Fitters reach the cable plugs inside a robot's hollow upper arm through a window in its back, 92 mm wide and 176 mm long, which this part must close to a 1 mm wire on 800 arms a year. The window lies in a flat machined face, centred across it and running from 48 to 224 mm above the shoulder axis, with M3 threads 54 mm each side of centre at 39, 136 and 233 mm. When the arm swings down and touches its rear stop, other parts lie 19 mm from that face, and they come about 3 mm nearer for each degree that the stop gives, so this part should stand out as little as it can; it is opened for service and gets knocked in use.

Since the seat is flat, the panel can be a flat plate: 120 x 210 mm, which laps the window by 14 mm at the sides and 17 mm at the ends and leaves metal outside the screws. It is cut by laser from 5052 sheet and painted like the arm.

The thickness follows from the screws. A countersink for M3 is 6.9 mm wide and 1.75 mm deep, so 2.5 mm sheet keeps a 0.75 mm land below it. Flush heads give other parts nothing to catch. Of the 19 mm of room about 16 mm stays free as the arm touches its stop, which allows the stop to give by a little under 6°.

Six screws, 97 mm apart along the long edges, hold the sheet down on the machined face. The corners are rounded by 2 mm, so that a fitter doesn't cut his hands.

CAD program (FreeCAD, mm):

```python
"""Arm panel."""

import FreeCAD as App
import Part
from FreeCAD import Vector

CLEARANCE = {3: 3.4, 4: 4.5, 5: 5.5, 6: 6.6, 8: 9}
PANEL = (-60, 31, 60, 241)
PANEL_THICK = 2.5
PANEL_SCREWS = (54, (39, 136, 233))
Z = Vector(0, 0, 1)
SIDES = (1, -1)


def pairs(across, along):
    """Points on both sides of the second axis."""
    return [(side * across, v) for v in along for side in SIDES]


def on_z(z, points):
    return [Vector(x, y, z) for x, y in points]


def oblong(box, radius, thick):
    u0, v0, u1, v1 = box
    body = Part.makeBox(u1 - u0, v1 - v0, thick, Vector(u0, v0, 0))
    corners = [e for e in body.Edges if e.BoundBox.ZLength > thick / 2]
    return body.makeFillet(radius, corners)


def turned(profile):
    """Revolves a profile of (radius, height) about the z axis."""
    points = [Vector(r, 0, z) for r, z in profile]
    face = Part.Face(Part.makePolygon(points + points[:1]))
    return face.revolve(Vector(0, 0, 0), Z, 360)


def countersunk_hole(size, depth):
    r, countersink = CLEARANCE[size] / 2, 2.3 * size
    return turned([
        (0, 1),
        (countersink / 2 + 1, 1),
        (r, r - countersink / 2),
        (r, -depth - 0.5),
        (0, -depth - 0.5),
    ])


panel = oblong(PANEL, 2, PANEL_THICK)

# flush screws
screw = countersunk_hole(3, PANEL_THICK)
panel = panel.cut([screw.translated(point) for point in on_z(PANEL_THICK, pairs(*PANEL_SCREWS))])

result = panel
Part.show(result)
```
